A floor-standing office printer needs a floor that ties its two upright frame plates together and passes its weight to four castors. Measured back from the body's front and across from its left side, the castors' M10 stems stand at 46 and 676 back, 35 and 577 across; each bears with a 17 mm collar and up to 610 N, and swivels a wheel 62 mm high. The piece's upper face is 74 mm above the floor. On it stand the frame plates, at 36 and 461 back, and two 30 mm wide beams along the castor lines. Three electrical units are screwed down at 545 back (72, 188, 226, 274, 312 and 488 across), a plinth at 655 back (120 and 492), and an M4 earth stud is pressed in at 575 back, 540 across. The covers leave room from 13 to 698 back and 13 to 598 across. We need 12,000 a year, for dry offices.

The pan has to be flat, stiff at its edges and pierced accurately, so I make it from 2 mm galvanised steel DX51D, pierced and blanked in a compound die and then folded. It measures 680 x 584 mm.

All four edges turn down 12 mm, which stiffens the sheet and leaves the top clear for plates and beams. The flanges end at 62 mm above the floor, level with the top of a castor wheel. They therefore stop short of the corners, where a full-length flange would leave the swivelling wheels no clearance.

The stem holes are 11 mm for M10. The castor's collar then bears on about 132 mm², and 610 N gives 4.6 MPa. The beams above carry the bending. Units and plinth are held by 3.5 mm tapping screws in 2.8 mm holes, and the earth stud has a 4 mm hole. The bends have an inside radius of 2 mm, equal to the sheet.

CAD program (CadQuery, mm):

```python
"""Base pan. x = 0 is the body's front, and x is negative toward the back; y runs across from the body's left side.
z = 0 is the sheet's underside, 72 above the floor."""

import cadquery as cq

BASE_SHEET = 2
PILOT = 2.8
WIDTH = 612
CASTOR_STEM = 10
CASTOR_X, CASTOR_Y = (-46, -676), (35, 577)
CASTORS = [(x, y) for x in CASTOR_X for y in CASTOR_Y]
FRAME_Y = (14, 598)
BASE_X = (-694, -14)
PLINTH_SCREWS = [(-655, y) for y in (120, WIDTH - 120)]
SUPPLY_AT, SUPPLY = (-545, 400), (98, 160, 38)
RELAY_AT, RELAY = (-545, 250), (44, 32, 26)
FORMATTER_AT, FORMATTER = (-545, 130), (85, 100, 30)
EAR = 8  # from a unit's end to its screw
EARTH_AT = (-575, 540)


def channel(workplane, u, height, length, t):
    """A sheet of outer width u with both edges folded down, inside radius t."""
    a, b = u
    low = t - height
    return (
        workplane.moveTo(a, low)
        .lineTo(a, -t)
        .tangentArcPoint((a + 2 * t, t), relative=False)
        .lineTo(b - 2 * t, t)
        .tangentArcPoint((b, -t), relative=False)
        .lineTo(b, low)
        .lineTo(b - t, low)
        .lineTo(b - t, -t)
        .tangentArcPoint((b - 2 * t, 0), relative=False)
        .lineTo(a + 2 * t, 0)
        .tangentArcPoint((a + t, -t), relative=False)
        .lineTo(a + t, low)
        .close()
        .extrude(length)
    )


def ears(size, at=(0, 0)):
    return [(at[0], at[1] + s * (size[1] / 2 + EAR)) for s in (-1, 1)]


inset = 3 * BASE_SHEET
sheet = (
    cq.Workplane("XY", origin=(0, 0, BASE_SHEET))
    .moveTo(sum(BASE_X) / 2, sum(FRAME_Y) / 2)
    .rect(BASE_X[1] - BASE_X[0] - 2 * inset, FRAME_Y[1] - FRAME_Y[0] - 2 * inset)
    .extrude(-BASE_SHEET)
)

# Flanges: front_back folds the left and right edges over x -600 to -110, sides the front and back edges over y 90 to 522
front_back = channel(cq.Workplane("YZ", origin=(-600, 0, 0)), FRAME_Y, 12, 600 - 110, BASE_SHEET)
sides = channel(cq.Workplane("XZ", origin=(0, 522, 0)), BASE_X, 12, 522 - 90, BASE_SHEET)

result = (
    sheet.union(front_back)
    .union(sides)
    .pushPoints(CASTORS)
    .hole(CASTOR_STEM + 1, BASE_SHEET)
    .pushPoints(PLINTH_SCREWS + ears(SUPPLY, SUPPLY_AT) + ears(RELAY, RELAY_AT) + ears(FORMATTER, FORMATTER_AT))
    .hole(PILOT, BASE_SHEET)
    .pushPoints([EARTH_AT])
    .hole(4, BASE_SHEET)
)
```
